A magnetron's field comes from a ring magnet and a disc magnet with opposite poles up. This piece closes the magnetic circuit behind them.

- Datum: the common axis. The ring magnet is 132 mm outside and 112 mm inside, the disc magnet 30 mm across.
- Both sit in pockets of a cooling plate, flush with its underside, and the yoke lies against that face inside a 140 mm cavity.
- Two water fittings leave the plate at a radius of 26 mm, at ±45°. Their hexagons are 13 mm across flats.
- The plate offers two M4 threads at the same radius, at ±135°.
- A current terminal with an M5 stud, 7.5 mm long, screws in at the centre from below and must not lift the magnet.
- Room air, some damp from cold water. 24 a year.

The yoke must be magnetic, so it is mild steel S235, nickel-plated against damp; the plating also keeps the terminal's contact good.

Thickness follows from the flux. The disc magnet has 707 mm², and at about 1 T that is 0.7 mWb. It spreads outwards through a band 2π × 15 mm long. With 8 mm of steel that band has 754 mm², so the steel there carries about 0.9 T, well short of saturation. The holes for fittings and screws lie further out, where there is more steel. The ring magnet has 3,833 mm², at about 1 T 3.8 mWb. Part of that returns through the air, but even if all of it ran inwards through the yoke, the steel at the ring's inner edge, 2π × 56 × 8 = 2,815 mm², would carry 1.4 T. Mild steel saturates at about 2 T, so 8 mm is enough there too.

The disc is 138 mm across: it covers the ring magnet by 3 mm and leaves 1 mm of room in the cavity. The fittings' hexagons measure 15 mm over corners, so their holes are 16 mm. Two 4.5 mm holes take the M4 screws. The M5 thread goes right through, and the 7.5 mm stud ends half a millimetre short of the magnet.

Outline and large holes are laser-cut; the small holes are drilled and tapped in a jig.

The part in OpenSCAD (millimetres):

```openscad
// Large yoke.

$fn = 180;

CLEARANCE_M4 = 4.5;
cavity = 140;
channel = 26;  // radius of the first lap of the water groove
CHANNEL_END = 45;
YOKE_T = 8;
FITTING_HOLE = 16;
eps = 0.01;

module drill(d, depth) {
    translate([0, 0, -eps])
        cylinder(d = d, h = depth + 2 * eps);
}

module water_ports() {
    for (a = [CHANNEL_END, -CHANNEL_END])
        translate([channel * cos(a), channel * sin(a), 0])
            children();
}

module yoke_screws() {
    rotate([0, 0, 180])
        water_ports()
            children();
}

difference() {
    cylinder(d = cavity - 2, h = YOKE_T);
    water_ports() drill(FITTING_HOLE, YOKE_T);
    yoke_screws() drill(CLEARANCE_M4, YOKE_T);
    drill(5, YOKE_T);
}
```
